This is the fixed core of a direct-drive propeller motor on a farm drone: it holds the stator and the shaft's bearings. Heights are from the top of the arm's mount, on the motor's axis. The mount has a 38 mm opening and clearance holes for four M5 screws from below, on a 50 mm circle. Two sealed 6002 bearings (15 × 32 × 9 mm) sit at heights 4 to 13 and 42.2 to 51.2. The stator has a 40 mm bore, and its core starts at height 16, with windings 3 mm lower. A magnet ring of 108 mm outside diameter spins from height 13 upward. The propeller pulls up to 287 N, with 12.6 N·m at 3,700 r/min, and the rotor above draws cooling air up through this part. It works in rain and dust; 2,400 are needed each year.

Both bearings and the stator must share one axis, because the air gap depends on it. That makes this a turned part, in 6061-T6, anodised.

A tower of 40 mm outside diameter carries the stator, which rests on a shoulder at height 16. The bearing seats are bored into its two ends, with a 2 mm shoulder behind each bearing and 4 mm of wall around it. Retaining compound holds the outer rings when the aluminium grows warm. The bearings' centres are 38.2 mm apart, which steadies the propeller.

The foot is 62 mm across and widens to a 98 mm disc that ends at height 11, 2 mm below the spinning ring. Twelve 15 mm holes at a radius of 39 mm let the air through and leave spokes of about 5 mm. Torque puts only 12.6 / (4 × 0.025) = 126 N on each M5 screw, and a 38 mm pilot centres the base in its mount.

The model, in FreeCAD:

```python
"""Motor base. Its bearings go in with retaining compound, which holds them when it is hot."""

import FreeCAD as App
import Part
from FreeCAD import Vector
from math import cos, radians, sin

MOTOR_PCD = 50
MOTOR_PILOT = 38
BASE_D = 98
BASE_H = 11
FOOT_D = 62
TOWER_D = 40
TOWER_H = 51.2
VENT_D, VENT_R, VENTS = 15, 39, 12
STATOR_Z = 16
MOTOR_BEARING = (15, 20.4, 32, 9)
BEARING_Z = (4, 42.2)
Z = Vector(0, 0, 1)


def polar(r, angle):
    return r * cos(radians(angle)), r * sin(radians(angle))


def turned(profile):
    """Revolves the points (radius, height) about the Z axis."""
    points = [Vector(r, 0, z) for r, z in profile]
    face = Part.Face(Part.makePolygon(points + points[:1]))
    return face.revolve(Vector(0, 0, 0), Z, 360)


def drill(shape, holes):
    """Cuts each through hole (d, depth, at, along); threads are plain, at the major diameter."""
    return shape.cut([Part.makeCylinder(d / 2, depth, at, along) for d, depth, at, along in holes])


MOTOR_SCREWS = [polar(MOTOR_PCD / 2, 45 + 90 * k) for k in range(4)]
BASE_BELOW = [
    (MOTOR_PILOT / 2 - 0.5, -2.5),
    (MOTOR_PILOT / 2, -2),
    (MOTOR_PILOT / 2, 0),
    (FOOT_D / 2, 0),
    (FOOT_D / 2, 3),
    (BASE_D / 2, BASE_H - 2),
    (BASE_D / 2, BASE_H),
]
BASE_ABOVE = [
    (TOWER_D / 2 + 1.5, BASE_H),
    (TOWER_D / 2 + 1.5, STATOR_Z),
    (TOWER_D / 2 - 0.02, STATOR_Z),
    (TOWER_D / 2 - 0.02, TOWER_H - 0.5),
    (TOWER_D / 2 - 0.52, TOWER_H),
]
BEARING_SEAT = MOTOR_BEARING[2] / 2 - 0.005
BASE_UPPER_BORE = [
    (BEARING_SEAT + 0.4, TOWER_H),
    (BEARING_SEAT, TOWER_H - 0.4),
    (BEARING_SEAT, BEARING_Z[1]),
    (BEARING_SEAT - 2, BEARING_Z[1]),
]
BASE_LOWER_BORE = [
    (BEARING_SEAT - 2, BEARING_Z[0] + MOTOR_BEARING[3]),
    (BEARING_SEAT, BEARING_Z[0] + MOTOR_BEARING[3]),
    (BEARING_SEAT, -2.1),
    (BEARING_SEAT + 0.4, -2.5),
]


def base_holes():
    screws = [(5, BASE_H + 1.5, Vector(x, y, 0), Z) for x, y in MOTOR_SCREWS]
    vents = [(VENT_D, BASE_H, Vector(*polar(VENT_R, 360 * k / VENTS), BASE_H), Vector(0, 0, -1)) for k in range(VENTS)]
    return screws + vents


base = turned([*BASE_BELOW, *BASE_ABOVE, *BASE_UPPER_BORE, *BASE_LOWER_BORE])
base = drill(base, base_holes())

result = base
Part.show(result)
```
